This is the fixed outer wing of a 52 kg drone, outboard of its right rotor nacelle. Datum: the main spar's axis at the panel's inner end.

- Slides on a 40 mm carbon spar that runs 437 mm out, and a 20 mm one 110 mm behind it that runs 197 mm out.
- The main spar has cross holes in the side toward one wing surface: 4.1 mm at 199 out, 6 mm at 322.
- Symmetric section, 62 mm thick inside and 58 outside. Leading edge 83 ahead; trailing edge line 289 behind, closing to 234 at 440 out.
- Carries an elevon on 6 mm pins at 103 out, 163 behind, and 392 out, 138 behind. Its nose radius is 19.8 to 18.7 mm; its hinge slots are 11 and 13 mm wide.
- In that same surface it takes a servo hatch 84 mm square and 2.4 thick, centred 115 out and 63 behind. It lies square to the hinge line, 5° off the spar, and tilts 4° with the surface, its front edge outward.
- A 14 x 10 mm connector mates 46 ahead, at the inner end.
- A tip cap with a position light is bonded to the outer end, 440 out.
- Lift 150 N; -10 to +40 °C; removable in the field.
- Ten a year.

Ten panels a year don't pay for a mould, and the panel needs ribs, hinge eyes and a hatch seat. Sintered PA12 gives all of them in one piece, with a 1.6 mm skin and five 2.4 mm ribs.

The lift goes into the spars through collars on the ribs, bored 0.3 mm over the tubes so that the panel slides on. Lead-ins at the collars help it find them. Two ribs stand at the spar's cross holes, with seats for M4 inserts. The screw in the 4.1 mm hole locates the panel. The one in the 6 mm hole has play, so the nylon can grow along the carbon.

The cove clears the elevon's nose by 1.5 mm. Its lip is notched 32 mm wide at both hinges. Each hinge eye is 10 mm wide, bored for a bush and backed by a web. The inner rib's opening fits the connector, so the wiring joins as the panel goes home. Slots in the ribs save weight, and 22 mm holes ahead of the spar pass the leads.

The part in build123d (millimetres):

```python
"""Outer panel right.

Drawn from the aircraft's middle: x runs out along the spar, z forward, and the hatch is in the +y face.
The datum, the main spar's axis at the panel's inner end, is drawn at (1003, 0, 510). The finished panel is then turned 49 degrees about z.
"""

import math
from functools import cache
from build123d import *

X, Y, Z = Vector(1, 0, 0), Vector(0, 1, 0), Vector(0, 0, 1)
PILOT = 2.3
BOSS_D = 8


def sin(degrees):
    return math.sin(math.radians(degrees))


def cos(degrees):
    return math.cos(math.radians(degrees))


SPAN, LEADING_Z, TRAILING_Z, TRAILING_SWEEP = 3140, 593, 97, 0.124
TIP_X, ROOT_HALF, TIP_HALF, EDGE_HALF = 1562, 35, 28, 1
SKIN = 1.6
RIB = 2.4
MAIN_D = 40
MAIN_Z = 510
REAR_D, REAR_Z, REAR_LENGTH = 20, 400, 2400
LOOM_Z, LEAD_Z, LOOM_HOLE, BOND = 556, 452, 22, 0.3  # BOND is the room in a printed seat, for glue or for a spar to slide
OUTER_RIBS = (1003, 1050, 1202, 1325, 1443)
COLLAR_WALL = 2.5
COLLAR_REACH = 5
LEAD_IN = 0.8
PEG_RIBS, PEG_INSERT, PEG_L = OUTER_RIBS[2:4], (5, 8), 12  # each outer panel slides off the spars after two screws
WING_PLUG = (14, 10)
LEANING = Rot(0, 0, 49)  # the panel lies across the printer's build box
HINGE_Z = 250
HINGE_SWEEP = 5
COVE_LIP = 8
COVE_GAP = 1.5
HINGE = Location((0, 0, HINGE_Z), (0, -HINGE_SWEEP, 0))
STUB_X, INBOARD, OUTBOARD = 170, (173, 784), (1014, 1440)
LUGS = {"inboard": (290, 738), "outboard": (1110, 1400)}
LUG_W = 10
LUG_R = 7
HINGE_NOTCH = (32, 5)
HINGE_PIN_D = 6
PUSH_RODS = {"inboard": (452, 150, 0), "outboard": (1156, 90, 4)}  # the rod's place along the hinge line, the servo's distance ahead of that line, the hatch's lean in degrees
HATCH_SIZE, HATCH_CENTRE, HATCH_T, HATCH_Y, HATCH_SCREWS = 84, (-10, -2), 2.4, 15, 74
SERVO_BALL = 23


def aim(at, z_dir, x_dir=None):
    z_dir = Vector(z_dir).normalized()
    return (Plane(Vector(at), z_dir=z_dir) if x_dir is None else Plane(Vector(at), x_dir=Vector(x_dir), z_dir=z_dir)).location


def pin(at, along, d, start, end):
    """A round bar along a line, from start to end."""
    along = Vector(along).normalized()
    return Solid.make_cylinder(d / 2, end - start, Plane(Vector(at) + along * start, z_dir=along))


def block(x0, x1, y0, y1, z0, z1):
    return Solid.make_box(x1 - x0, y1 - y0, z1 - z0, Plane((x0, y0, z0)))


def turned(profile):
    """A solid of revolution about z through (radius, z)."""
    with BuildPart() as part:
        with BuildSketch(Plane.XZ):
            make_face(Wire.make_polygon(profile).edges())
        revolve(axis=Axis.Z)
    return part.part


def chord(x):
    return LEADING_Z - TRAILING_Z - TRAILING_SWEEP * x


def naca(u):
    """Half thickness of a four-digit section at u squared of its chord, 1 at the thickest."""
    return 10 * (0.2969 * u - 0.126 * u**2 - 0.3516 * u**4 + 0.2843 * u**6 - 0.1036 * u**8)


def half_thickness(x, z):
    u = math.sqrt((LEADING_Z - z) / chord(x))
    return (ROOT_HALF + (TIP_HALF - ROOT_HALF) * x / TIP_X) * naca(u) + EDGE_HALF * u * u


def airfoil(x, wall=0.0, back=0.0, thick=1.0):
    length, half = chord(x) - back, (ROOT_HALF + (TIP_HALF - ROOT_HALF) * x / TIP_X) * thick

    def outside(u):
        return Vector(x, half * naca(u) + EDGE_HALF * u * u, LEADING_Z - back - length * u * u)

    end = 0.93 if wall > 0 else 1
    side = [outside(u) + X.cross(outside(u + 1e-6) - outside(u)).normalized() * -wall for u in (end * k / 14 for k in range(1, 15))]
    points = [*[Vector(x, -p.Y, p.Z) for p in reversed(side)], Vector(x, 0, LEADING_Z - back - wall), *side]
    return Wire([Edge.make_spline(points, parameters=list(range(len(points)))), Edge.make_line(points[-1], points[0])])


def wing(x0, x1, wall=0.0):
    return Solid.make_loft([airfoil(x0, wall), airfoil(x1, wall)], ruled=True)


def hinge_z(x):
    return HINGE_Z + x * sin(HINGE_SWEEP) / cos(HINGE_SWEEP)


def nose_r(x):
    return half_thickness(x, hinge_z(x))


def cove(x0, x1):
    radii = [nose_r(x0) + (nose_r(x1) - nose_r(x0)) * (x - x0) / (x1 - x0) + COVE_GAP for x in (x0 - 30, x1 + 30)]
    return Solid.make_cone(*radii, (x1 - x0 + 60) / cos(HINGE_SWEEP), Plane((x0 - 30, 0, hinge_z(x0 - 30)), z_dir=HINGE.x_axis.direction))


def ahead_of_hinge(t):
    return HINGE * block(0, SPAN / 2, -60, 60, t, 500)


def servo_place(which):
    """The elevon servo in the wing: its output lies along the hinge line, and its arm stands out of the +y face."""
    s, t, lean = PUSH_RODS[which]
    centre = (HINGE * Pos(s - SERVO_BALL, 0, t)).position
    y = round(half_thickness(centre.X, centre.Z) - HATCH_Y - 0.3, 1)
    return HINGE * Pos(s - SERVO_BALL, y, t) * Rot(-lean, 0, 0) * aim((0, 0, 0), X, -Z)


def hatch_pad(grow, y0, y1):
    with BuildPart() as pad:
        with BuildSketch(Plane.XZ.offset(-y1)):
            with Locations(HATCH_CENTRE):
                RectangleRounded(HATCH_SIZE + 2 * grow, HATCH_SIZE + 2 * grow, 5 + grow if grow >= 0 else 9)
        extrude(amount=y1 - y0)
    return pad.part


HATCH_HOLES = [Vector(HATCH_CENTRE[0] + x * HATCH_SCREWS / 2, HATCH_Y, HATCH_CENTRE[1] + z * HATCH_SCREWS / 2) for x in (-1, 1) for z in (-1, 1)]


def spar_way(d, z, x0, x1, collars):
    """The bore for a spar through its collars, each with a lead-in; the panel is free to slide on it"""
    r, profile = (d + BOND) / 2, []
    for a, _ in collars:
        profile += [(r, a - 0.5), (r + LEAD_IN, a - 0.5), (r + LEAD_IN, a), (r, a + 2 * LEAD_IN)]
    return aim((0, 0, z), X, Z) * turned([(0, x0), (r, x0), *profile, (r, x1), (0, x1)])


def peg_seat(x):
    return Vector(x, round(half_thickness(x, MAIN_Z) - 0.4, 1), MAIN_Z)


def wing_panel(x0, ribs, which, servo=False):
    """A length of the fixed wing: skin, ribs with collars on the spars, the elevon's cove and its hinge lugs."""
    x1, (c0, c1) = ribs[-1], (STUB_X, INBOARD[1]) if which == "inboard" else OUTBOARD
    walls = [min(max(x - RIB / 2, x0), x1 - RIB) for x in ribs]
    rear_end, pegs = min(x1, REAR_LENGTH / 2 + 4), [x for x in PEG_RIBS if x in ribs]
    collars = {(d, z): [(max(x - COLLAR_REACH, x0), min(x + RIB + COLLAR_REACH, x1)) for x in walls if x < end] for d, z, end in ((MAIN_D, MAIN_Z, x1), (REAR_D, REAR_Z, rear_end))}
    with BuildPart() as room:
        add(wing(x0 - 2, x1 + 2, SKIN))
        add(ahead_of_hinge(nose_r(max(c0, x0)) + COVE_GAP + SKIN), mode=Mode.INTERSECT)
        for x in walls:
            add(block(x if x > x0 else x - 3, x + RIB if x + RIB < x1 else x1 + 3, -50, 50, 0, 700), mode=Mode.SUBTRACT)
        for (d, z), spans in collars.items():
            add([pin((0, 0, z), X, d + 2 * COLLAR_WALL, a, b) for a, b in spans], mode=Mode.SUBTRACT)
        for x in pegs:
            add(pin((x, 0, MAIN_Z), Y, 2 * PEG_INSERT[0], 0, 40), mode=Mode.SUBTRACT)
        for s in LUGS[which]:  # a web behind each lug
            if x0 < s < x1:
                add(HINGE * block(s - LUG_W / 2, s + LUG_W / 2, -50, 50, 0, nose_r(s) + 14), mode=Mode.SUBTRACT)
        if servo:
            add(servo_place(which) * hatch_pad(4, HATCH_Y - HATCH_T - 3, 40), mode=Mode.SUBTRACT)
            add([servo_place(which) * pin(at, -Y, BOSS_D, 0, 12) for at in HATCH_HOLES], mode=Mode.SUBTRACT)
    with BuildPart() as panel:
        add(wing(x0, x1))
        add(ahead_of_hinge(COVE_LIP), mode=Mode.INTERSECT)
        add(cove(c0, c1) & block(STUB_X, x1 + 5, -50, 50, 0, 700), mode=Mode.SUBTRACT)
        add(room.part, mode=Mode.SUBTRACT)
        for (d, z), spans in collars.items():
            add(spar_way(d, z, x0 - 1, x1 + 1 if d == MAIN_D else rear_end + 5, spans), mode=Mode.SUBTRACT)
        for x in pegs:
            add(pin(peg_seat(x), Y, 8.4, 0, 3) + pin(peg_seat(x), -Y, PEG_INSERT[0], 0, PEG_L), mode=Mode.SUBTRACT)
        for x in walls:  # loom and lightening holes
            with BuildSketch(Plane.YZ.offset(x - 0.5)):
                with Locations((0, LOOM_Z)):
                    if x == OUTER_RIBS[0]:
                        Rectangle(WING_PLUG[0] + BOND, WING_PLUG[1] + BOND)
                    else:
                        Circle(LOOM_HOLE / 2)
                with Locations((0, LEAD_Z)):
                    SlotOverall(56, 32, rotation=90)
                if x < 700:
                    with Locations((0, (hinge_z(x) + REAR_Z) / 2 + 4)):
                        SlotOverall(REAR_Z - hinge_z(x) - 56, 24, rotation=90)
            extrude(amount=RIB + 1, mode=Mode.SUBTRACT)
        for s in LUGS[which]:
            if x0 < s < x1:
                add(HINGE * block(s - HINGE_NOTCH[0] / 2, s + HINGE_NOTCH[0] / 2, -50, 50, 0, COVE_LIP + HINGE_NOTCH[1]), mode=Mode.SUBTRACT)
                with BuildSketch(Plane(HINGE * aim((s - LUG_W / 2, 0, 0), X, Y))):
                    Circle(LUG_R)
                    Rectangle(2 * LUG_R, nose_r(s) + COVE_GAP + 1, align=(Align.CENTER, Align.MIN))
                    Circle((HINGE_PIN_D + 2 + BOND) / 2, mode=Mode.SUBTRACT)
                extrude(amount=LUG_W)
        if servo:  # the hatch's rebate and opening
            place = servo_place(which)
            add(place * (hatch_pad(0.4, HATCH_Y - HATCH_T, 40) + hatch_pad(-7, HATCH_Y - HATCH_T - 4, 30)), mode=Mode.SUBTRACT)
            add([place * pin(at, -Y, PILOT, 0, 13) for at in HATCH_HOLES], mode=Mode.SUBTRACT)
    return panel.part


def leaning(shape):
    with BuildPart() as part:
        add(LEANING * shape)
    return part.part


@cache
def make_outer_panel_right():
    return leaning(wing_panel(OUTER_RIBS[0], OUTER_RIBS, "outboard", servo=True))


result = make_outer_panel_right()
```
